Each sideboard has three drawers, so 6,000 of these left-hand box sides are needed a year. Take the front end at mid-height as zero.

The drawer front presents two 34 mm cam bolts, 6.8 mm in the shank, at heights ±40. No dowels help this joint. On the outer face goes a ball slide, 35 mm high and centred at mid-height; its 4 x 10 screws sit 37, 165 and 261 mm back, through 1.2 mm of steel. On the inner side, a 4 mm drawer bottom has its underside at -68.4 and reaches 5.5 mm into this part. A 12 mm thick drawer back is centred 336 mm back and takes two 4 x 40 screws at heights ±40.

The cabinet's rear rail is 389 mm back, and drawers repeat every 205 mm in height. The side carries half of 10 kg, about 50 N. Linen must not snag on it.

Plywood holds small screws well in a thin section, so the side is 12 mm thick, 350 mm long and 160 mm high. Its upper edges are rounded to 1.5 mm and it is clear-coated, to be kind to linen.

The cam seats open on the outer face, which keeps the inside smooth. They are 9.5 mm deep and leave 2.5 mm of wood. At heights ±40 they clear the slide by 15 mm. With no dowels to locate the joint, the bolt bores are 7 mm, a close fit on the 6.8 mm shanks.

A groove 4.8 mm wide and 6 mm deep runs the full length for the drawer bottom, so the cutter passes straight through. Two countersunk holes, 14 mm from the rear end, take the back's screws flush.

The faces are routed and bored, and a jig guides the deep bores in the front end.

The part in CadQuery (millimetres):

```python
"""Left drawer side."""

import cadquery as cq

GROOVE_W = 4.8
GROOVE_DEEP = 6
FRONT_R = 1.5
BOX_T, BOX_H, BOX_L = 12, 160, 350
BOX_FLOOR_Z, BOX_FIX_Z, BOX_BACK_Y = -66, 40, 336
SLIDE_HOLES, SLIDE_SETBACK = (35, 163, 259), 2  # holes on the 37/32 grid
CAM_D, CAM_REACH = 15, 34  # 15 mm cam connector
BOX_CAM_UNDER = 3.5
BOX_BOLT_BORE = 7
PILOT = 2.8
CLEAR = 4.5
SINK = 8
BOTH = (-1, 1)

side = -1

x = side * BOX_T / 2
front = cq.Workplane("XZ")
outside = cq.Workplane("ZY", origin=(x, 0, 0))  # local axes: z, y

groove = cq.Workplane(origin=(-x, BOX_L / 2, BOX_FLOOR_Z)).box(
    2 * GROOVE_DEEP, BOX_L, GROOVE_W
)

result = (
    cq.Workplane()
    .box(BOX_T, BOX_L, BOX_H, centered=(True, False, True))
    .edges("|Y and >Z")
    .fillet(FRONT_R)
    .cut(groove)
    .copyWorkplane(front)
    .pushPoints([(0, k * BOX_FIX_Z) for k in BOTH])
    .hole(BOX_BOLT_BORE, CAM_REACH)
    .copyWorkplane(outside)
    .pushPoints([(k * BOX_FIX_Z, CAM_REACH) for k in BOTH])
    .hole(CAM_D, BOX_T / 2 + BOX_CAM_UNDER)
    .pushPoints([(0, SLIDE_SETBACK + y) for y in SLIDE_HOLES])
    .hole(PILOT, BOX_T - 2.5)
    .pushPoints([(k * BOX_FIX_Z, BOX_BACK_Y) for k in BOTH])
    .cskHole(CLEAR, SINK, 90)
)
```
